- Closes the upper rear part of a laboratory instrument's side, over cables and a drive. It shields no radiation.
- Datum: the cabinet's front (y) and the floor (z).
- Behind it: two 40 mm square posts with axes at y = 815 and 1,128.5, tapped M4 at z = 930 and 1,035. Their faces are the seat.
- Around it: a side panel ending at y = 793.5, a lower panel ending at z = 904, a roof starting at z = 1,061. The cabinet's rear face is y = 1,150.
- Its outside is flush with these panels, 1.5 mm over the posts.
- Must bear a hand's push of 50 N in the middle, and come off for service.
- The cabinet holds 230 V mains, and no earth wire runs to this panel: its screws must earth it to the posts, through bare seats.
- The same piece should serve left and right: 300 a year.

Both upright edges have a post behind them, so the panel needs no flanges. A flat blank also fits either side of the cabinet, which a folded one would not.

The flush face fixes the sheet at 1.5 mm. Between the posts 273.5 mm are free. Taken as a simply supported strip 154 high, 50 N in the middle bend it by about 2.3 mm at 59 MPa, so it springs back.

I cut it 355 x 154 from DC01 by laser and powder coat it. The gaps are 1.5 mm at the front, 2 below and 1 above, which hide small errors of a welded frame. Four 4.5 mm holes take M4 screws into the posts. Round each hole I mask a seat 10 mm across before coating, so that the 7.6 mm screw heads bear on bare steel and earth the panel, even where a screw stands 0.25 mm off centre in its hole. Both faces are masked, since the piece is turned over for the other side. The corners are rounded by 1 mm.

CAD program (CadQuery, mm):

```python
"""Upper panel."""

import cadquery as cq

DEPTH = 1150
SKIN = 1.5  # panel sheet
DARK_Y, DARK_SEAM, DARK_TOP = 795, 905, 1060
TUBE = 40
MID_Y = DARK_Y + TUBE / 2
REAR_Y = DEPTH - SKIN - TUBE / 2
UPPER_SCREW_Z = (930, 1035)
CLEAR = {4: 4.5}

width = DEPTH - DARK_Y
height = DARK_TOP - (DARK_SEAM + 1)

panel = (
    cq.Workplane("YZ")
    .center(DARK_Y + width / 2, DARK_SEAM + 1 + height / 2)
    .rect(width, height)
    .extrude(SKIN)
    .edges("|X")
    .fillet(1)
)
screws = (
    cq.Workplane("YZ")
    .pushPoints([(y, z) for y in (MID_Y, REAR_Y) for z in UPPER_SCREW_Z])
    .circle(CLEAR[4] / 2)
    .extrude(SKIN)
)

result = panel.cut(screws)
```
